Please draw the back half of a hand pipette's housing: 5,000 a year, wiped with alcohol. Heights from the sole, depths back from the seam, in mm.

- Front shell: 28 wide, 42.8 above height 124, ears 57 across. Lips 1.4 deep, 12 to 12.9 off centre, heights 20 to 110. Ear bosses end at depth -2, with 3.2 holes at ±22, height 10.3.
- Head: skirt at height 141.2, legs to depth 2.6, 3.2 holes at ±11.8, height 131; tab at 10.3 to 11.6, 3.2 hole at height 138.
- Carrier: 12 wide, back at 5.4, with a loose 12 mm cross pin.
- Plunger holder: back at 5.4, pressing 13 N. Slider plate at 7.7, key 7 wide, up to height 98.5. Lever 14 wide, tail 8; let it open only with its pivot at height 31.5.
- Tip: flange 21 x 2, barrel 18, entering from behind at height 2, axis at -1. Its spring gives 13 N, plus 29 N/mm of lift. Pull-out below 40 N.

This shell has to guide the moving parts, control the lever and keep the tip in. It is moulded in ABS. All ribs and openings lie along the front-to-back pull, so two plates form it without slides. Walls are 2 mm, and 1.8 mm in the ears.

- **Carrier.** Ribs 12.4 mm apart leave 0.2 mm each side and overlap the ends of the loose pin, so it cannot work out.
- **Lever.** The slot is 9.6 mm wide: it passes the 8 mm tail but not the 14 mm lever. A 15.6 mm window up to height 34.5 lets the lever open at the bottom only.
- **Tip.** Two pips, 0.4 mm high, hold the flange and raise the spring's force to 13 + 29 x 0.4 = 25 N. Their exit slope is 25°. With friction taken as 0.32 on the pips and 0.25 under the spring, pull-out is 25 x (tan 42.5° + 0.25) = 29 N.
- **Ears.** They are only 3.3 mm deep, so domes behind them make room for 7 mm of pilot hole for tapping screws.

The model, in CadQuery:

```python
"""Rear shell."""

import cadquery as cq
from math import cos, pi, radians, sin, tan

DRAFT = 0.6
SHELL_DRAFT = 1.2
WALL = 2
PLAY = 0.2
PITCH = 1
FILL = 49
RESERVE = 0.5  # left under the holder after the last step, so that this too ends on the carrier's stop
TRAVEL = FILL * PITCH + RESERVE
GRIP_HALF, GRIP_REAR, REAR_R = 14, 7.5, 3
NECK_HALF, NECK_REAR, NECK_SIDE = 21.4, 12.8, 3.3
FLARE_Z = 113
FLARE_H = 10
SHELF_Z = 141.2
EAR_Y = 22
EAR_Z = 10.3
EAR_R = 6.5
EAR_REAR = 3.3
EAR_UP = 48.5
EAR_DOWN = 28
EDGE_R, SEAM = 1.2, 0.3
EAR_JOINT = -2
EAR_WALL = 1.8
EAR_BOSS = 6.1
INNER_HALF, INNER_REAR = GRIP_HALF - WALL, GRIP_REAR - WALL
LIP_Z = (20, 110)
LIP_T = 0.9
WINDOW_HALF = 7.8
SLOT_HALF = 4.8
SCREW_Y, SCREW_Z, SCREW_SEAT = 11.8, 131, 4.1  # upper screws
PILOT = 2.3
CLEAR = 3.2
RECESS = 6.4
BOSS = 6
FLANGE_D = 21
FLANGE_T = 2
BARREL_D = 18
GROOVE_Z, GROOVE_H, ROOF_Z = WALL + FLANGE_T - 0.45, 1.3, 7
PIP_H, PIP_L, PIP_SLOPE = 0.4, 1.3, 25  # the flange climbs this slope on its way out
LEAF_HALF = 11.7
LEG_X = 0.15
LEG_T = 2.4
LEG_TAIL = 4.5
TIE_X, TIE_HALF, TIE_Z = (10.25, 11.6), 3.8, 138  # a tab of the skirt, on a peg of the rear shell
CARRIER_HALF = 6
HOLDER_Z = 68.5
HOLDER_H = 30.5
LEVER_Z = 12.5
HOLDER_TOP = HOLDER_Z + HOLDER_H
LEDGE_Z = HOLDER_TOP + WALL  # one ledge of the front shell ends the fill below it and the dosing stroke above it
WINDOW_Z = HOLDER_Z - TRAVEL + LEVER_Z + 3


def polar(radius, angle, x=0):
    return (x + radius * cos(radians(angle)), radius * sin(radians(angle)))


def rounded(wire, radius, corner, inset):
    """The closed wire with the chosen corners rounded, less an inset."""
    face = cq.Face.makeFromWires(wire)
    wire = face.fillet2D(radius, [v for v in face.Vertices() if corner(v)]).outerWire()
    return wire.offset2D(-inset, "intersection")[0] if inset else wire


def rib(tip, root, ys, zs, angle=DRAFT):
    """A rib or pocket along x. Its sizes hold at the tip and it widens toward the root."""
    growth = 2 * abs(root - tip) * tan(radians(angle))
    return (
        cq.Workplane("YZ", origin=(root, sum(ys) / 2, sum(zs) / 2))
        .rect(ys[1] - ys[0] + growth, zs[1] - zs[0] + growth)
        .extrude(tip - root, taper=angle)
    )


def ribs(tip, root, ys, zs, angle=DRAFT):
    """The same on both sides."""
    return rib(tip, root, ys, zs, angle).union(rib(tip, root, (-ys[1], -ys[0]), zs, angle))


def pegs(tip, root, d, places, angle=DRAFT):
    """Bosses or holes along x at (y, z), d across at the tip."""
    return (
        cq.Workplane("YZ", origin=(root, 0, 0))
        .pushPoints(places)
        .circle(d / 2 + abs(root - tip) * tan(radians(angle)))
        .extrude(tip - root, taper=angle)
    )


def both(y, z):
    return [(y, z), (-y, z)]


def shell_section(z, flare, inset):
    """Outline of the rear shell at height z, from the grip (flare 0) to the neck (flare 1). It runs past the seam."""
    grip = (GRIP_HALF, GRIP_REAR, GRIP_REAR)
    neck = (NECK_HALF, NECK_SIDE, NECK_REAR)
    half, side, depth = (a + (b - a) * flare for a, b in zip(grip, neck))
    lean = tan(radians(SHELL_DRAFT))
    past, corner = (-4, half + 4 * lean), (side, half - side * lean)
    section = (
        cq.Workplane(origin=(0, 0, z))
        .moveTo(*corner)
        .lineTo(*past)
        .lineTo(past[0], -past[1])
        .lineTo(corner[0], -corner[1])
    )
    if depth > side:
        section = section.threePointArc((depth, 0), corner)
    return rounded(section.close().val(), REAR_R, lambda v: v.X > 0, inset)


def trunk(inset, z0, z1):
    """Grip and neck of the shell, less an inset, from z0 to z1."""
    start, steps = FLARE_Z + 0.4 * inset, [k / 8 for k in range(9)]
    grip = cq.Workplane().add(shell_section(z0, 0, inset)).toPending().extrude(start - z0)
    flare = cq.Solid.makeLoft([shell_section(start + FLARE_H * t, (1 - cos(pi * t)) / 2, inset) for t in steps])
    neck = (
        cq.Workplane()
        .add(shell_section(start + FLARE_H, 1, inset))
        .toPending()
        .extrude(z1 - start - FLARE_H)
    )
    return grip.union(cq.Workplane(obj=flare)).union(neck)


def ears(height, angle, inset=0):
    """Both ears, from the seam to a height, narrowing on their way."""
    tip = polar(EAR_R / sin(radians(EAR_UP + EAR_DOWN) / 2), (EAR_DOWN - EAR_UP) / 2)
    apex = (EAR_Y + tip[0], EAR_Z + tip[1])
    top = (INNER_HALF, apex[1] + (apex[0] - INNER_HALF) * tan(radians(EAR_UP)))
    low = (INNER_HALF, apex[1] - (apex[0] - INNER_HALF) * tan(radians(EAR_DOWN)))
    triangle = cq.Workplane("YZ").polyline([low, apex, top]).close().val()
    outline = rounded(triangle, EAR_R, lambda v: v.Y > EAR_Y, inset)
    ear = cq.Workplane("YZ").add(outline).toPending().extrude(height, taper=angle)
    return ear.union(ear.mirror("XZ"))


def rear_room():
    """The hollow of the rear shell, with its ribs and bosses standing in it"""
    root = NECK_REAR + 1
    return (
        trunk(WALL, ROOF_Z, SHELF_Z + 1)
        .union(ears(EAR_REAR - EAR_WALL, SHELL_DRAFT, EAR_WALL))
        .cut(ribs(0, root, (CARRIER_HALF + PLAY, CARRIER_HALF + 1.4), (LEDGE_Z + 1, SHELF_Z - 3)))  # carrier guides, over the pawl's pin
        .cut(ribs(INNER_REAR, root, (4.5, CARRIER_HALF + 1), (FLARE_Z, SHELF_Z - 4)))
        .cut(pegs(LEG_X + LEG_T, root, RECESS + 2.8, both(SCREW_Y, SCREW_Z)))
        .cut(ribs(LEG_X + LEG_T, root, (CARRIER_HALF + 1, SCREW_Y), (SCREW_Z - 2, SCREW_Z + 2)))
        .cut(pegs(-1, root, 2 * EAR_R - 2, both(EAR_Y, EAR_Z)))
        .union(ribs(1.6, -1, (INNER_HALF - 0.5, INNER_HALF + LIP_T + 0.04), (LIP_Z[0] - PLAY, LIP_Z[1] + PLAY)))
        .union(rib(TIE_X[1], 0, (-TIE_HALF - 0.1, TIE_HALF + 0.1), (TIE_Z - LEG_TAIL - 0.3, SHELF_Z + 0.5)))
        .cut(pegs(TIE_X[0], root, CLEAR - 0.05, [(0, TIE_Z)], 2))
        # The stepped groove for the tip's flange and the flange spring
        .union(rib(INNER_REAR, -1, (-FLANGE_D / 2 - PLAY, FLANGE_D / 2 + PLAY), (WALL, GROOVE_Z + 0.5)))
        .union(rib(INNER_REAR, -1, (-LEAF_HALF - PLAY, LEAF_HALF + PLAY), (GROOVE_Z + 0.05, GROOVE_Z + GROOVE_H)))
        .union(rib(INNER_REAR, -1, (-WINDOW_HALF, WINDOW_HALF), (GROOVE_Z + 0.5, ROOF_Z + 1)))
        .union(rib(INNER_REAR, -1, (-BARREL_D / 2 - 0.1, BARREL_D / 2 + 0.1), (-1, WALL + 1)))
    )


lugs = (
    ears(EAR_REAR, SHELL_DRAFT)
    .faces(">X")
    .edges()
    .filter(lambda e: abs(e.Center().y) > GRIP_HALF)
    .fillet(EDGE_R)
    .union(pegs(EAR_BOSS, 1, BOSS, both(EAR_Y, EAR_Z), SHELL_DRAFT))  # domes over the screws' points
    .faces(">X")
    .edges()
    .fillet(WALL)
)

# set back, so that the seam shows as a fine groove
land = (
    trunk(SEAM, -2, SHELF_Z)
    .union(ears(1, 0.1, SEAM))
    .intersect(cq.Workplane().box(SEAM, 80, 400, centered=(False, True, True)))
)

slope = tan(radians(DRAFT))
below_sole = (
    cq.Workplane("XZ")
    .polyline([(-1, -slope), (20, 20 * slope), (20, -5), (-1, -5)])
    .close()
    .extrude(40, both=True)
)

shell = (
    trunk(0, -2, SHELF_Z)
    .union(lugs)
    .intersect(cq.Workplane(origin=(SEAM, 0, 0)).box(20, 80, 400, centered=(False, True, True)))
    .union(land)
    .cut(below_sole)
    .cut(rear_room())
    .union(pegs(EAR_JOINT, SEAM, BOSS, both(EAR_Y, EAR_Z)))
    .cut(pegs(EAR_BOSS - 1.1, EAR_JOINT, PILOT - 0.1, both(EAR_Y, EAR_Z)))
    .cut(pegs(SCREW_SEAT, NECK_REAR, RECESS - 0.4, both(SCREW_Y, SCREW_Z)))
    .cut(pegs(SCREW_SEAT + 1, 0, CLEAR, both(SCREW_Y, SCREW_Z), 0))
)

# Openings for slider, lever and plunger, barrel and flange; the flange clicks over two pips. The slot is narrower than the lever,
# which opens only in the window below it, with the slider down; the window's edge shuts a lever that was left ajar
shell = (
    shell.cut(rib(INNER_REAR, GRIP_REAR + 1, (-SLOT_HALF, SLOT_HALF), (WINDOW_Z - 1, HOLDER_TOP + 0.5), 3))
    .cut(rib(INNER_REAR, GRIP_REAR + 1, (-WINDOW_HALF, WINDOW_HALF), (WALL, WINDOW_Z), 3))
    .cut(rib(INNER_REAR, GRIP_REAR + 1, (-BARREL_D / 2 - 0.1, BARREL_D / 2 + 0.1), (-1, WALL + 1), 15))
    .cut(rib(INNER_REAR, GRIP_REAR + 1, (-FLANGE_D / 2 - PLAY, FLANGE_D / 2 + PLAY), (WALL + PIP_H, WALL + PIP_H + FLANGE_T + PLAY), 15))
)
foot, run = INNER_REAR - PIP_L, 1 / tan(radians(PIP_SLOPE))
pip = (
    cq.Workplane("XZ", origin=(0, BARREL_D / 2 + PLAY, 0))
    .polyline([
        (foot - 0.1 * run, WALL - 0.1),
        (INNER_REAR, WALL - 0.1),
        (INNER_REAR, WALL + PIP_H),
        (foot + PIP_H * run, WALL + PIP_H),
    ])
    .close()
    .extrude((BARREL_D - FLANGE_D) / 2 - PLAY)
)
shell = shell.union(pip).union(pip.mirror("XZ"))

result = shell
```
